- Hinged bottom of an overhead filter unit; carries the filter. 600 a year.
- Datum: middle of its underside, x long, y rearward, z up. Footprint 1175×575 ±2 mm.
- Casing rim and gasket seat: z 100. Latches load the gasket only.
- Filter stack 1035×480×92.2, centred x 17.5, over a 1005×450 outlet. Its 11 mm gasket needs 25–40% squeeze. Load: gasket 0.9 kN, air 0.1 kN.
- Rails, 1173 long, y ±242.5 to ±272.5, drop in and take it to the end walls.
- Hinges: x 0, ±565, z 86, Ø4.1 pairs 22 apart. Front latch keepers: x ±567, z 82.5, Ø3.3 pairs 17 apart.
- Gas-spring arms (200 N): end walls, y 130–272, and rear wall.
- M16 probe sockets, 15 across flats: x −165, 215; y ±258.
- Display, x/y: readouts 15×24, −537/−138, −530/−40, −530/5, −530/50; bar 12×52, −537/152; Ø7 lamps, −545/−70 to 50, every 30; Ø7 receiver, −537/95.
- Ø4.2 posts: −549/−173, −525/−173, −537/−90, −523/28, −551/86, −523/173, 545/0.
- Air sensors: rear, x −490.
- Wiped with isopropanol.

The gasket's squeeze sets the floor. With 1 mm sheet the gap is 100 − 92.2 − 1 = 6.8 mm, a squeeze of 38%. A 1.5 mm floor would leave 6.3 mm and squeeze the foam by 43%, over the limit.

The tray is 304 stainless, laser-cut and bent. It needs no dedicated tool and no paint. The walls stop at 99.4 mm, and the end walls at 97.4 mm beside their lips, so at least 0.6 mm stays open under the casing and the latches pull on foam.

The long walls end in 12 mm lips that stiffen their edges. They leave 551 mm between them, and the rails measure 545 mm over their feet. The end lips are only 320 mm long. They clear the punch that bends the sides, and the 1173 mm rails drop straight in.

TIG-welded corners pass the rails' load from the end walls to the hinges and latches: half of 1 kN over two latches is 250 N each. Flats in the socket holes stop the sockets turning. Eight slots in the rear wall give the sensors room air.

CAD program (CadQuery, mm):

```python
"""Tray. Its four corners are TIG-welded and dressed; the beads are left out"""

import math

import cadquery as cq

LENGTH = 1175
WIDTH = 575
SEAM = 100
END, SIDE = LENGTH / 2, WIDTH / 2
THIN = 1
OUTLET_L, OUTLET_W, OUTLET_X = 1005, 450, 17.5
TRAY_LIP, END_LIP_L = 12, 320  # the end lips stop clear of the punch that bends the sides
SEAM_GAP = 0.6  # the latches draw against the gasket, not against a rigid rim
CLINCH = {3: (4.2, 6.3, 1.5), 4: (5.4, 7.9, 2), 5: (6.4, 8.7, 2), 6: (8.7, 11, 4)}  # shank, body, height
RIVET, SMALL_RIVET, RIVET_PLAY = 4, 3.2, 0.1
FILTER_RIM = 15
FILTER_L = OUTLET_L + 2 * FILTER_RIM
SCREEN_EAR = 20  # earths the screen
LATCH_X = 567
LATCH_Z = 109
KEEPER_HOLE = 26.5
KEEPER_PITCH = 17
HINGE_XS = (-565, 0, 565)
HINGE_HOLE = 14
HINGE_PITCH = 22
DISPLAY_X = -537
READOUTS, READOUT_L, READOUT_W = [(-138, 0), (-40, 7), (5, 7), (50, 7)], 24, 15
BAR_X = 152
BAR_L = 52
BAR_W = 12
LAMPS, LAMP_D = [(30 * k - 70, -8) for k in range(5)], 7
RECEIVER = (95, 0)
VENT_X, VENT_PITCH, VENTS = -490, 8, 8
BOARD_HOLES = [(-173, -12), (-173, 12), (-90, 0), (28, 14), (86, -14), (173, 14)]
PROBE_XS, PROBE_Y = (-165, 215), 258
SOCKET_THREAD = 16
SOCKET_FLATS = 15
BOTH = (-1, 1)


def flange(corner, out, up, length, height, t, wing=0):
    """A square bend and its leg, about the middle of the outer corner line; wings close a box's corner."""
    plane = cq.Plane(corner, out, cq.Vector(*out).cross(cq.Vector(*up)))
    c = math.sqrt(0.5)
    bend = (
        cq.Workplane(plane)
        .moveTo(-2 * t, 0)
        .threePointArc((-2 * t + 2 * t * c, 2 * t - 2 * t * c), (0, 2 * t))
        .lineTo(-t, 2 * t)
        .threePointArc((-2 * t + t * c, 2 * t - t * c), (-2 * t, t))
        .close()
        .extrude(length / 2, both=True)
    )
    leg = (
        cq.Workplane(plane)
        .center(-t / 2, height / 2 + t)
        .rect(t, height - 2 * t)
        .extrude(length / 2 + wing, both=True)
    )
    return bend.union(leg)


def socket_holes(play):
    """Their flats keep the probe sockets from turning."""
    flats = cq.Workplane().pushPoints(PROBES).rect(2 * SOCKET_THREAD, SOCKET_FLATS + play).extrude(THIN)
    return cq.Workplane().pushPoints(PROBES).circle((SOCKET_THREAD + play) / 2).extrude(THIN).intersect(flats)


KEEPER_RIVETS = [(s * LATCH_X + r * KEEPER_PITCH / 2, LATCH_Z - KEEPER_HOLE) for s in BOTH for r in BOTH]
LOWER_RIVETS = [(x + s * HINGE_PITCH / 2, SEAM - HINGE_HOLE) for x in HINGE_XS for s in BOTH]
SCREEN_EARTH = (OUTLET_X + (FILTER_L + SCREEN_EAR) / 2, 0)
DISPLAY = cq.Plane((DISPLAY_X, 0, 0), (0, 1, 0), (0, 0, -1))
VENT = cq.Plane((VENT_X, SIDE, SEAM / 2), (0, 0, 1), (0, 1, 0))
PROBES = [(x, s * PROBE_Y) for s in BOTH for x in PROBE_XS]

long, wide, top = LENGTH - 4 * THIN, WIDTH - 4 * THIN, SEAM - SEAM_GAP
outlet = cq.Workplane().center(OUTLET_X, 0).rect(OUTLET_L, OUTLET_W).extrude(THIN).edges("|Z").fillet(1)
tray = cq.Workplane().rect(long, wide).extrude(THIN).cut(outlet)
for s in BOTH:
    tray = (
        tray
        .union(flange((0, s * SIDE, 0), (0, s, 0), (0, 0, 1), long, top - 2 * THIN, THIN, wing=THIN - 0.2))
        .union(flange((0, s * SIDE, top), (0, 0, 1), (0, -s, 0), long + 2 * (THIN - 0.2), TRAY_LIP, THIN))
        .union(flange((s * END, 0, 0), (s, 0, 0), (0, 0, 1), wide, top - 2 * THIN, THIN, wing=2 * THIN))
        .union(flange((s * END, 0, top), (0, 0, 1), (-s, 0, 0), END_LIP_L, TRAY_LIP, THIN))
    )

windows = (
    cq.Workplane(DISPLAY)
    .pushPoints(READOUTS)
    .rect(READOUT_L, READOUT_W + 2)  # the digits stand in these, close behind the film
    .pushPoints([(BAR_X, 0)])
    .rect(BAR_L, BAR_W)
    .extrude(-THIN)
    .edges("|Z")
    .fillet(1)
)
lamps = cq.Workplane(DISPLAY).pushPoints(LAMPS + [RECEIVER]).circle(LAMP_D / 2).extrude(-THIN)
# room air for the sensors, a way out for the buzzer
vents = cq.Workplane(VENT).rarray(1, VENT_PITCH, 1, VENTS).slot2D(50, VENT_PITCH / 2).extrude(-THIN)
standoffs = cq.Workplane(DISPLAY).pushPoints(BOARD_HOLES).circle(CLINCH[3][0] / 2).extrude(-THIN)
earth = cq.Workplane().pushPoints([SCREEN_EARTH]).circle(CLINCH[3][0] / 2).extrude(THIN)
keepers = (
    cq.Workplane("XZ", origin=(0, -SIDE, 0))
    .pushPoints(KEEPER_RIVETS)
    .circle((SMALL_RIVET + RIVET_PLAY) / 2)
    .extrude(-THIN)
)
hinges = (
    cq.Workplane("XZ", origin=(0, SIDE, 0))
    .pushPoints(LOWER_RIVETS)
    .circle((RIVET + RIVET_PLAY) / 2)
    .extrude(THIN)
)
for tool in (windows, lamps, vents, socket_holes(0.2), standoffs, earth, keepers, hinges):
    tray = tray.cut(tool)

result = tray
```
